We need 1,000 hollow motor shafts a year for a robot joint. Each turns at up to 3000 rpm with 1.5 N m, round a Ø14 output shaft that runs right through it.

Take z 0 at the front of the front bearing. Two ball bearings, 20 × 32 × 7, sit at z 0 to 7 and 31 to 38. Between them is a bonded magnet rotor with a Ø40 bore, from z 11 to 29; outside Ø32, a fixed wall ends at z 7. The gear's wave generator is pressed on from z −9 to 0 with a Ø19.99 bore and a flat. Behind the rear bearing come a brake hub up to z 43.7 and an encoder ring from 44.1 to 45.3, both driven by a flat. A 1.2 mm circlip secures each end. A Ø15.2 collar on the output shaft starts at z 46, and a wider disc at z 48.1.

The shaft is a thin sleeve with a thick middle, so I turn it from 42CrMo4 bar, grind the journals to Ø20.01 and mill the flats. Its Ø14.5 bore leaves 0.25 mm all round the output shaft.

The rotor slides onto a Ø39.97 seat, which leaves a film for the bond, and stops against a Ø43 collar. That collar stays 0.7 mm off the fixed wall. Ø23.5 shoulders locate the bearings' inner rings.

Both ends have a flat 0.6 mm deep and a circlip groove, 1.3 wide with a Ø19 root. The press fit drives the wave generator, and its flat is the backup. At the rear the bore opens to Ø15.7 for the output shaft's collar, so under the flat only 1.55 mm of wall remains. The drive torque doesn't pass through there, and even 1.5 N m would shear it with only about 2 MPa, so that is enough.

CAD program (build123d, mm):

```python
"""Shoulder rotor shaft. Heights here are 3.7 less than the brief's: the front bearing begins at z -3.7."""

import math
from dataclasses import dataclass
from functools import cache
from build123d import *

SEAM = 0.5  # gap between two links that turn on each other
RIM_SLOPE = 21  # the caps are cut off at this angle
BAND_THICK = 1.4  # depth of its seat
BEARING_GRIP = 0.01  # k5 shaft seats
COIL_GAP = 1  # air round the end windings
MAGNET_OUT = 2  # the magnets stand out of the stack at both ends
WEB_RELIEF = 0.5  # frees the rim of the flexspline
LIP = 1  # shoulder behind a rotor bearing
SHAFT_PILOT = 3
TRACK_LENGTH = 6.2
LINER_WALL = 0.5
SHAFT_GAP = 0.25  # between rotor shaft and output shaft
RING_SKIRT = (1, 2)
RING_SCREW_WALL = 1.5  # between the ring's threads and the bearing's seat
SHAFT_FLAT = 0.6
CUP_PIN = (3, 10)
PIN_SINK = 0.2
BOARD_THICK = 1.6
PLUG_HEIGHT = 1.3  # wires enter the board's plugs this far above it
PLUG_PITCH = 2
HUB_FLANGE = (0.3, 1)
FRICTION_THICK, STAR_THICK, PRESSURE_THICK, BRAKE_SHIM, SPRING_HIGH = 0.5, 1.2, 0.5, 0.4, 1
STAR_AT = HUB_FLANGE[1] + FRICTION_THICK
PRESSURE_AT = STAR_AT + STAR_THICK + FRICTION_THICK
BRAKE_SHIM_AT = PRESSURE_AT + PRESSURE_THICK
SPRING_AT = BRAKE_SHIM_AT + BRAKE_SHIM
MAGNET_AT = SPRING_AT + SPRING_HIGH
MAGNET_GAP = 1.5
OUTPUT_RING_THICK, OUTPUT_RING_HUB = 1.4, (0.6, 3.5)  # its hub: beyond the output shaft, and length


@dataclass(frozen=True)
class Kit:
    """What joints share behind the motor: shafts, bearings, brake, encoder rings and drive board."""

    name: str
    tube: float  # output shaft, outside
    passage: float  # the liner in its bore, outside
    journal: float  # rotor shaft in its bearings
    shoulder: float
    bearing: tuple  # number, outside, width, inner ring's outside
    circlip: tuple  # groove, thickness, lug, back, hole, grams
    brake_seat: float
    brake_disc: float
    brake_flats: float
    magnet_d: float
    magnet_back: float  # the encoder ring's steel back, between spring and circlip
    inner_seal: tuple  # track, outside
    pin_radius: float
    shield_thick: float
    screw: float  # shield, standoffs, board and cap
    shield_screw: int
    short_screw: int
    stud: float
    flats: float
    board_radius: float
    standoff: float  # shield to drive board
    standoff_radius: float
    standoff_turn: float  # to each side of the y axis
    board_notch: float  # radius at which the harness notch begins
    bus_ways: int
    row: float  # the harness's wires, nested side by side in a band as thick as `wire`
    edge_plug: float  # mouths of the harness plugs and of the motor plug, from the axis
    centre_plug: float  # far enough for the outer wires to fan out to it in bends of three diameters
    motor_plug: float
    edge_plug_aside: float
    motor_plugs: int  # side by side, three twin leads to each
    lead_radius: float  # where the motor's leads rise
    lead_notch: float  # where their notch in the board begins
    lead_pitch: float
    lead_arch: float  # over the plug's level
    lead: float
    wire: float

    plug_span = property(lambda kit: (kit.bus_ways - 1) * PLUG_PITCH)  # over its outer ways; the plug is 4 wider and 2 thick
    lead_slot = property(lambda kit: math.ceil(2 * (kit.lead + 1)) / 2)
    lead_row = property(lambda kit: 3 * kit.motor_plugs * kit.lead_pitch - kit.lead)
    lead_room = property(lambda kit: kit.lead_row + kit.lead_slot + 1)
    magnet_top = property(lambda kit: kit.standoff - MAGNET_GAP)
    clip_at = property(lambda kit: MAGNET_AT + kit.magnet_back)
    rotor_end = property(lambda kit: kit.magnet_top - OUTPUT_RING_THICK - 0.3)
    tube_step = property(lambda kit: kit.magnet_top - OUTPUT_RING_HUB[1])


LARGE = Kit("Large", tube=14, passage=12, journal=20, shoulder=23.5, bearing=(6804, 32, 7, 23.8), circlip=(19, 1.2, 4, 2.6, 2, 1.3),
            brake_seat=25, brake_disc=35, brake_flats=24, magnet_d=36, magnet_back=1.2, inner_seal=(16, 30), pin_radius=24,
            shield_thick=5, screw=2.5, shield_screw=10, short_screw=6, stud=4, flats=5,
            board_radius=34, standoff=12, standoff_radius=30.5, standoff_turn=25, board_notch=25, bus_ways=10, row=7.5, edge_plug=23.5, centre_plug=13, motor_plug=19, edge_plug_aside=3.1,
            motor_plugs=2, lead_radius=26.7, lead_notch=25, lead_pitch=2.8, lead_arch=2, lead=1.4, wire=2.4)


@dataclass(frozen=True)
class Size:
    """One size of joint. Its frame: z along the axis from the output to the cap, x along the branch."""

    name: str
    kit: Kit
    outlet: Kit  # the kit whose harness runs through this joint's shaft
    # outside
    radius: float
    front: float
    rear: float
    branch: float
    band: float
    rim: float
    crown: float
    cap_wall: float
    post: tuple  # radius, length
    # socket and spigot under the band
    socket: float
    hollow: float
    radial: tuple  # count, thread, length
    dowel: tuple  # diameter, length
    pocket: float  # floor of the cable pocket, from the axis
    window: tuple  # height, width, corner; the harness goes through it with its plug on
    flange_web: float
    # output bearing
    carrier: float
    roller: tuple  # bore, outside, width, pitch circle, roller, kN, grams outer, grams inner
    ring_thick: float
    ring_screw: tuple  # thread, length
    ring_torque: float  # N m for these screws, crosswise in two rounds
    seal: tuple  # shaft, outside
    disc: tuple  # diameter, thickness
    # strain wave set
    gear: int
    spline: tuple  # outside, width, screw circle, screws, their length
    spline_pin: tuple  # diameter, length
    cup_length: float
    boss: tuple  # outside, bore, thickness
    cup_screws: tuple  # circle, count, thread, length
    washer_thick: float
    gear_grams: tuple  # circular spline, flexspline, wave generator
    torque: tuple  # lasting, peak
    # frameless motor
    web: float
    motor: tuple  # outside, stack, length, stator bore, rotor bore, bare rim
    motor_torque: float
    motor_grams: tuple  # wound stack, end windings, rotor
    spring: tuple  # strip, free height, newtons
    slip: float  # N m at the star, set within 8% by the brake's shim

    z_bearing = property(lambda j: j.ring_thick - j.front)
    z_disc = property(lambda j: j.z_bearing + j.roller[2])
    z_cup = property(lambda j: j.z_disc + j.disc[1])
    z_spline = property(lambda j: j.z_cup + j.cup_length)
    z_rotor_start = property(lambda j: j.z_spline - j.kit.circlip[1] - 1.6)
    z_inner_seal = property(lambda j: j.z_rotor_start - 0.3)
    z_track = property(lambda j: j.z_inner_seal - 0.3 - TRACK_LENGTH)
    z_cup_pin = property(lambda j: j.z_cup + j.boss[2] - PIN_SINK - CUP_PIN[1])
    z_spline_pin = property(lambda j: j.z_floor - PIN_SINK - j.spline_pin[1])
    z_web = property(lambda j: j.z_spline + j.spline[1])
    z_front_bearing = property(lambda j: j.z_web + WEB_RELIEF + LIP)
    z_floor = property(lambda j: j.z_web + j.web)
    z_stack = property(lambda j: j.z_floor + COIL_GAP + (j.motor[2] - j.motor[1]) / 2)
    z_coil_top = property(lambda j: j.z_floor + COIL_GAP + j.motor[2])
    z_shield = property(lambda j: j.z_coil_top + 2 * COIL_GAP)
    z_deck = property(lambda j: j.z_shield + j.kit.shield_thick)
    z_rear_bearing = property(lambda j: j.z_deck - LIP - j.kit.bearing[2])
    z_plug = property(lambda j: j.z_deck + j.kit.standoff + BOARD_THICK + PLUG_HEIGHT)
    z_mouth = property(lambda j: -j.front - SEAM)
    z_window = property(lambda j: j.z_stack + j.motor[1] + 0.5 + j.window[0] / 2)
    z_top = property(lambda j: j.rim + j.radius * math.tan(math.radians(RIM_SLOPE)))
    z_collar = property(lambda j: j.z_disc - SHAFT_PILOT - LINER_WALL)
    pitch_d = property(lambda j: 2.54 * j.gear)
    cup_room = property(lambda j: round(j.pitch_d / 2 + 1, 1))
    sleeve = property(lambda j: j.radius - j.cap_wall - 0.4)
    seat = property(lambda j: j.radius - BAND_THICK)
    shield_circle = property(lambda j: round((j.motor[0] / 2 + j.sleeve) / 2 - 0.1, 1))
    ring_circle = property(lambda j: (j.roller[1] + j.ring_screw[0]) / 2 + RING_SCREW_WALL)
    ring_pilot = property(lambda j: j.carrier / 2 - RING_SKIRT[0])
    dowel_radius = property(lambda j: (j.socket + j.hollow) / 4)
    step = property(lambda j: j.front + SEAM)


SHOULDER = Size("Shoulder", LARGE, LARGE, radius=45, front=51.5, rear=64, branch=61, band=13, rim=30, crown=12, cap_wall=2, post=(39, 15),
                socket=78, hollow=62, radial=(12, 4, 10), dowel=(3, 8), pocket=44.5, window=(10, 27, 3.2), flange_web=4,
                carrier=80, roller=(40, 65, 10, 52, 3.8, 10.6, 92.7, 67.3), ring_thick=5, ring_screw=(3, 8), ring_torque=1, seal=(50, 58), disc=(49, 2.5),
                gear=20, spline=(70, 7.5, 62, 12, 20), spline_pin=(4, 20), cup_length=21.3, boss=(32, 16, 4), cup_screws=(24, 8, 5, 16), washer_thick=2, gear_grams=(130, 56, 85), torque=(64, 107),
                web=8.5, motor=(70, 14, 24, 51, 40, 2), motor_torque=1, motor_grams=(145, 103, 92), spring=(0.5, 2.5, 160), slip=1.45)


def outline(corners):
    """The points of a turned outline. A corner is (radius, z), or (radius, z, chamfer)."""
    points = []
    for k, (r, z, *size) in enumerate(corners):
        if not size:
            points.append((r, z))
            continue
        for other in (corners[k - 1], corners[(k + 1) % len(corners)]):
            share = size[0] / math.dist((r, z), other[:2])
            points.append((r + (other[0] - r) * share, z + (other[1] - z) * share))
    return points


def section(corners):
    """Half the section of a round piece, to be revolved about z."""
    with BuildSketch(Plane.XZ) as half:
        with BuildLine():
            Polyline(*outline(corners), close=True)
        make_face()
    return half.sketch


def ring_section(bore, outside, low, high, edge=0):
    broken = (edge,) if edge else ()
    return section([(bore / 2, low, *broken), (outside / 2, low, *broken), (outside / 2, high, *broken), (bore / 2, high, *broken)])


def rotor_shaft_outline(j):
    kit = j.kit
    journal, shoulder, bore = (kit.journal + BEARING_GRIP) / 2, kit.shoulder / 2, kit.tube / 2 + SHAFT_GAP
    seat, collar = (j.motor[4] - 0.03) / 2, j.motor[4] / 2 + 1.5
    bearing, magnets = j.z_front_bearing + kit.bearing[2], (j.z_stack - MAGNET_OUT, j.z_stack + j.motor[1] + MAGNET_OUT)
    end, recess, floor = j.z_deck + kit.rotor_end, bore + OUTPUT_RING_HUB[0], j.z_deck + kit.tube_step - 0.3
    return [(bore, j.z_rotor_start, 0.3), (journal, j.z_rotor_start, 0.4), (journal, bearing), (shoulder, bearing), (shoulder, bearing + 0.7),
            (collar, bearing + 0.7, 0.3), (collar, magnets[0]), (seat, magnets[0]), (seat, magnets[1], 0.4), (shoulder, magnets[1]), (shoulder, j.z_rear_bearing),
            (journal, j.z_rear_bearing), (journal, end, 0.3), (recess, end, 0.2), (recess, floor), (bore, floor)]


def circlip_grooves(j):
    """Before the wave generator, and behind the brake."""
    groove, thick, *_ = j.kit.circlip
    behind = j.z_deck + j.kit.clip_at + thick
    return [(groove / 2, z - thick - 0.1, z) for z in (j.z_spline, behind)]


def shaft_flats(j):
    """Where each begins, and the end of the shaft that it runs to."""
    return [(j.z_web, j.z_rotor_start), (j.z_deck - LIP - 0.2, j.z_deck + j.kit.rotor_end)]


@cache
def make_rotor_shaft(j):
    with BuildPart() as shaft:
        revolve(section(rotor_shaft_outline(j)), Axis.Z)
        for root, low, high in circlip_grooves(j):
            revolve(ring_section(2 * root, j.kit.journal + 2, low, high), Axis.Z, mode=Mode.SUBTRACT)
        for begins, end in shaft_flats(j):
            with Locations((j.kit.journal / 2 - SHAFT_FLAT, 0, (begins + end) / 2)):
                Box(2, j.kit.journal, abs(end - begins), align=(Align.MIN, Align.CENTER, Align.CENTER), mode=Mode.SUBTRACT)
    return shaft.part


result = make_rotor_shaft(SHOULDER)
```
